This is the soft part of a robot's last-resort end stop. Two equal pads lie end to end in a ring-shaped channel, with a steel shoe at each outer end, all glued into one row. If the arm overruns, a lug squeezes the row against the channel's end wall.

The channel runs round the robot's vertical axis from radius 256 to 336, is 80 mm deep and has a lid over its outermost 20 mm only, from radius 316. The rest of its top is open for the lug. The shoes' faces are flat and radial. Each pad may take up to 19.4° of the ring; with more, the lug would squeeze the row within the arm's working range of 185° each way.

Together the pads must absorb 4.7 kJ while the row shortens by no more than 14°. The channel is sized for 130 kN. They are replaced after such a blow. Expect dust and traces of oil, at 10 to 55 °C. Yearly need: 3,000 pads.

Each pad has to take 2.35 kJ and is thrown away afterwards, so I want a stock material and no mould. Round polyurethane bar of 55 Shore D, 70 mm in diameter, only needs two saw cuts.

The cuts are mitred 9.6° each way. Both end faces are then radial and sit flat on the shoe and on the other pad. The piece covers 19.2° and is 99 mm long on its centre line. That makes 383 cm³, or 6.1 J/cm³.

The pad needs room to bulge. Its section is 38.5 cm² in a channel of 64 cm², so it can shorten by 40% before it fills the channel, and the open top gives it more. The allowed 14° is 36% of the two pads' 38.4°. The bar's outer corners reach radius 334, inside the wall at 336.

The force at the end of the squeeze should be measured on a test pair.

CAD program (CadQuery, mm):

```python
"""Stop pad. The origin is its centre, with the bar along z; the robot's vertical axis runs parallel to y, at x = -294."""

import math
import cadquery as cq

DOG_RADIUS = 296
PAD, PAD_RADIUS, PAD_MITRE = 70, DOG_RADIUS - 2, 9.6  # two lengths of round bar, mitred to follow the channel
PAD_HALF = PAD_RADIUS * math.tan(math.radians(PAD_MITRE))

wedge = (
    cq.Workplane("XZ")
    .polyline([(-PAD_RADIUS, 0), (PAD_RADIUS, -2 * PAD_HALF), (PAD_RADIUS, 2 * PAD_HALF)])
    .close()
    .extrude(PAD, both=True)
)

result = cq.Workplane("XY").cylinder(4 * PAD_HALF, PAD / 2).intersect(wedge)
```
